A labelling mandrel holds a wrap-round label by vacuum on a conductive sleeve charged to 30 kV. This part is the body inside the sleeve. 60 a year.

Datum: rear face on the axis; z forward, y up.

- Sleeve: bore 140.2, 101.8 long. Its pores lie between z = 10 and 73, with eight 3 mm holes at z = 92. All need vacuum, sealed at both ends.
- Rear ring: a 105.9 mm spigot, 3 long, with a 100 mm opening.
- Four insulating posts end in M10 studs at x ±30, y ±52, reaching 18 mm in.
- Front cap: its face at z = 102, a 99.8 mm spigot 3 long, and one M8 screw on the axis.
- Two 6 mm hoses come through the ring's opening to M5 fittings.
- The whole mandrel weighs 3.3 kg and feels up to 40 m/s².

The body stands between a 30 kV sleeve and the robot, so it must insulate, and almost every surface is round. Acetal rod, turned, answers both.

It is 140 mm across and 102 long, hollowed from both ends to a 20 mm web. The rear hollow, 100 across and 65 deep, takes the hose fittings in brass inserts, 20 mm either side of the axis. Two 4.2 mm holes lead through the web to the front hollow, which the cap closes into a vacuum chamber.

From there eight 3 mm holes run outward at z = 92 into a waist, 1 mm deep from z = 7 to 95. The waist spreads the vacuum under the whole sleeve, so every pore is fed without lining it up. Shoulders at both ends and a groove round the chamber's mouth take 2 mm O-rings.

The 20 mm wall holds the four M10 threads at its middle, 21 mm deep. The web carries the M8 thread.

CAD program (CadQuery, mm):

```python
"""Mandrel core."""

import cadquery as cq

SIDES = (-1, 1)
LEAD = 0.5  # room past the end of the ring's spigot
AIR_D = 4.2
POST_SPOTS = [(a * 30, b * 52) for a in SIDES for b in SIDES]
POST_STUD = 10
POST_PITCH = 1.5  # coarse thread
POST_STUD_L = 18
MANDREL_BORE = 100
CORE_L = 102
CORE_D, CORE_DEEP, PLENUM_L, SUCTION_Z, SUCTION_D = 140, 65, 17, 92, 3
WAIST = (7, 95)
WAIST_DEEP = 1
RING_SPIGOT_D = 106
RING_SPIGOT_L = 3
LINING_PLAY = 0.2
GLAND_W = 2.6
GLAND_H = 1.6
GLAND_R = (CORE_D + LINING_PLAY) / 2 - GLAND_H
INSERT_D, INSERT_L = 6, 10  # M5 brass inserts take the fittings
PORT_SPOTS = [(s * 20, 0) for s in SIDES]
TIP_THREAD = 8
WEB = CORE_L - PLENUM_L - CORE_DEEP

CORE_INSIDE = [
    (MANDREL_BORE / 2, CORE_DEEP),
    (MANDREL_BORE / 2, RING_SPIGOT_L + LEAD),
    (RING_SPIGOT_D / 2, RING_SPIGOT_L + LEAD),
    (RING_SPIGOT_D / 2, 0),
]
CORE_OUTSIDE = [
    (GLAND_R, 0),
    (GLAND_R, GLAND_W),
    (CORE_D / 2, GLAND_W),
    (CORE_D / 2, WAIST[0]),
    (CORE_D / 2 - WAIST_DEEP, WAIST[0]),
    (CORE_D / 2 - WAIST_DEEP, WAIST[1]),
    (CORE_D / 2, WAIST[1]),
    (CORE_D / 2, CORE_L - GLAND_W),
    (GLAND_R, CORE_L - GLAND_W),
    (GLAND_R, CORE_L),
]
PLENUM = [
    (MANDREL_BORE / 2 + GLAND_W, CORE_L),
    (MANDREL_BORE / 2 + GLAND_W, CORE_L - GLAND_H),
    (MANDREL_BORE / 2, CORE_L - GLAND_H),
    (MANDREL_BORE / 2, CORE_L - PLENUM_L),
]

core = (
    cq.Workplane("XZ")
    .polyline([(0, CORE_DEEP), *CORE_INSIDE, *CORE_OUTSIDE, *PLENUM, (0, CORE_L - PLENUM_L)])
    .close()
    .revolve(360, (0, 0, 0), (0, 1, 0))
)

# the tap drill runs on three pitches
post_holes = (
    cq.Workplane("XY")
    .pushPoints(POST_SPOTS)
    .circle(POST_STUD / 2)
    .extrude(POST_STUD_L + 3)
    .pushPoints(POST_SPOTS)
    .circle((POST_STUD - POST_PITCH) / 2)
    .extrude(POST_STUD_L + 3 + 3 * POST_PITCH)
)
core = core.cut(post_holes)

web = cq.Workplane("XY", origin=(0, 0, CORE_DEEP))
core = (
    core.cut(web.pushPoints(PORT_SPOTS).circle(AIR_D / 2).extrude(WEB))
    .cut(web.pushPoints(PORT_SPOTS).circle(INSERT_D / 2).extrude(INSERT_L + 2))
    .cut(web.circle(TIP_THREAD / 2).extrude(WEB))
)

# each suction drill crosses the plenum and makes two holes
suction = cq.Workplane("YZ", origin=(0, 0, SUCTION_Z)).circle(SUCTION_D / 2).extrude(CORE_D / 2, both=True)
for angle in range(0, 180, 45):
    core = core.cut(suction.rotate((0, 0, 0), (0, 0, 1), angle))

result = core
```
